- An ornamental link between a lantern's hanger and its suspension chain, diamond-shaped with a small ear on each side. It carries the whole lantern.
- Below: an eye of 5 mm steel rod, 18 mm clear inside. The eye is wound shut with a 0.5 mm gap, so nothing can be slipped in sideways.
- Above: a quick link of 3.5 mm wire, 11 mm wide inside, whose gate opens 6 mm.
- Both neighbours must rock freely and settle at the diamond's points.
- Load: 141 N along its length, with no lasting stretch.
- Length: between 70 and 100 mm, for looks.
- Damp air under a porch roof. 3,000 a year.

The eye below cannot be opened, so the link has to be closed inside it. It is bent from S355 steel wire with its last bend left 35° open, hooked into the eye, closed and butt-welded. Zinc and powder follow.

The wire is 3.5 mm, which passes the 6 mm gate. The link is 85 mm long and 56.5 mm over the ears. Its arms stand 25° from the line of pull, and the points are bent to R5.5, which leaves an inside radius of 3.75 mm: wide enough for the 5 mm rod, tight enough to centre it.

Half the load, 70.5 N, bends each side over half of the 26.5 mm to the ear: 934 N·mm on 4.21 mm³, or 222 MPa. The ears' tight R4 raises this about one and a half times on the inside, to some 335 MPa against a yield of 355. The margin is thin, so samples need a pull test.

The seam lies mid-arm, where bending is least.

The part in CadQuery (millimetres):

```python
"""Diamond link."""

from math import cos, radians, sin
import cadquery as cq

LINK_D, LINK_L, LINK_R, LINK_ANGLE, EAR_R, EAR_ANGLE = 3.5, 85, 5.5, 25, 4, 85  # diamond link
LINK_ARM = ((LINK_L - LINK_D) / 2 - LINK_R + (LINK_R + EAR_R) * sin(radians(LINK_ANGLE))
            - 2 * EAR_R * sin(radians(EAR_ANGLE))) / cos(radians(LINK_ANGLE))


def link_bends():
    """Straight, angle and radius of each bend of the diamond link, from its seam in the middle of an arm, where it bends least."""
    apex, neck = 180 - 2 * LINK_ANGLE, LINK_ANGLE - EAR_ANGLE
    ear = [(0, 2 * EAR_ANGLE, EAR_R), (0, neck, EAR_R)]
    return [(LINK_ARM / 2, neck, EAR_R), *ear, (LINK_ARM, apex, LINK_R), (LINK_ARM, neck, EAR_R), *ear, (LINK_ARM, apex, LINK_R)]


def link_path(start):
    heading = 90 - LINK_ANGLE
    path = cq.Workplane("XY").moveTo(*start)
    for straight, angle, radius in link_bends():
        if straight:
            path = path.polarLine(straight, heading)
        chord = 2 * radius * sin(radians(abs(angle) / 2))
        direction = radians(heading + angle / 2)
        path = path.tangentArcPoint((chord * cos(direction), chord * sin(direction)))
        heading += angle
    return path.close()


d = LINK_D
along = (sin(radians(LINK_ANGLE)), cos(radians(LINK_ANGLE)))
start = (LINK_R * along[1] + LINK_ARM / 2 * along[0],
         LINK_R - (LINK_L - LINK_D) / 2 - LINK_R * along[0] + LINK_ARM / 2 * along[1])

result = (
    cq.Workplane(cq.Plane(origin=(*start, 0), xDir=(0, 0, 1), normal=(*along, 0)))
    .circle(d / 2)
    .sweep(link_path(start), transition="transformed")
)
```
